Drives one rod of an air slide, in a 12 mm bore.

- The rod ends in a 4 mm stub, threaded M4. On it, ahead of the piston, sits a sleeve that the piston must clamp against the rod's shoulder; the stub reaches 5.2 mm past the sleeve.
- One twin-lip seal, 12 x 8 x 2 mm.
- No air may leak along the thread.
- Later the rod's other end is screwed to its load. By then the piston is in the bore and can be reached only from behind, yet it must keep the rod from turning.
- Thrust is 79 N at 7 bar; in a hard stop the thread takes 185 N.
- A switch magnet sits just ahead of it, so the material must not be magnetic.
- Room behind the front face: 15 mm.
- 10,000 a year.

Holding the rod from behind is the requirement that shapes this piston. Its rear face has a 5 mm hexagon socket, 2.5 mm deep, that serves twice: to tighten the piston on its rod, and to hold the rod while the far end is fastened.

It is turned from C360 brass, which cuts cleanly, broaches well and isn't magnetic. The length is 8 mm: 5.2 mm of M4 thread, 0.3 mm of chip room for the broach, and the socket. On the M4 thread 185 N makes only about 21 MPa in the stub. Adhesive locks the thread and closes the leak path through it.

The body is 11.94 mm across, 0.06 mm under the bore. The seal's groove has an 8 mm floor, is 2.2 mm wide and starts 2 mm from the front, so it lies over the thread and not over the wider socket. Chamfers of 0.3 mm on both ends ease it into the bore.

CAD program (OpenSCAD, mm):

```openscad
// Piston 12. Screws onto the rod with adhesive, and clamps the magnet holder; a key in its socket tightens it, and holds the rod while the joint is fastened

$fn = 96;

bore = 12;
piston_l = 8;
piston_land = 2;  // ahead of its seal
piston_seal = [8, 2];  // inside and width
piston_key = [5, 2.5];  // hexagon socket: across flats and depth
piston_m = 4;

MOUTH = 0.2;  // chamfer of holes and turned edges
LEAD_IN = 0.3;  // chamfer where a part is pushed in
PISTON_PLAY = 0.06;
SEAL_ROOM = 0.2;
CHIP_ROOM = 0.3;  // under a broached socket

piston_groove = piston_seal[1] + SEAL_ROOM;
d = bore - PISTON_PLAY;
key = piston_key[0];
depth = piston_key[1];
eps = 0.01;

// A hole down from the origin, with a chamfered mouth and a flat end
module chamfered_hole(d, depth, mouth = MOUTH) {
    rotate(180 / $fn)
        rotate_extrude()
            polygon([
                [0, eps],
                [d / 2 + mouth + eps, eps],
                [d / 2, -mouth],
                [d / 2, -depth],
                [0, -depth]
            ]);
}

// A square groove round the axis
module groove(inner_d, outer_d, start, width) {
    translate([0, 0, start])
        rotate_extrude()
            translate([inner_d / 2, 0])
                square([(outer_d - inner_d) / 2, width]);
}

module hexagon(across_flats) {
    circle(d = across_flats / cos(30), $fn = 6);
}

module blank() {
    rotate_extrude()
        polygon([
            [0, 0],
            [d / 2 - LEAD_IN, 0],
            [d / 2, LEAD_IN],
            [d / 2, piston_l - LEAD_IN],
            [d / 2 - LEAD_IN, piston_l],
            [0, piston_l]
        ]);
}

difference() {
    blank();
    groove(piston_seal[0], bore + 1, piston_land, piston_groove);

    // Thread for the rod
    mirror([0, 0, 1])
        chamfered_hole(piston_m, piston_l);

    // Socket for the key
    translate([0, 0, piston_l])
        chamfered_hole(key, depth + CHIP_ROOM, mouth = LEAD_IN);
    translate([0, 0, piston_l - depth])
        linear_extrude(depth + 1)
            hexagon(key);
}
```
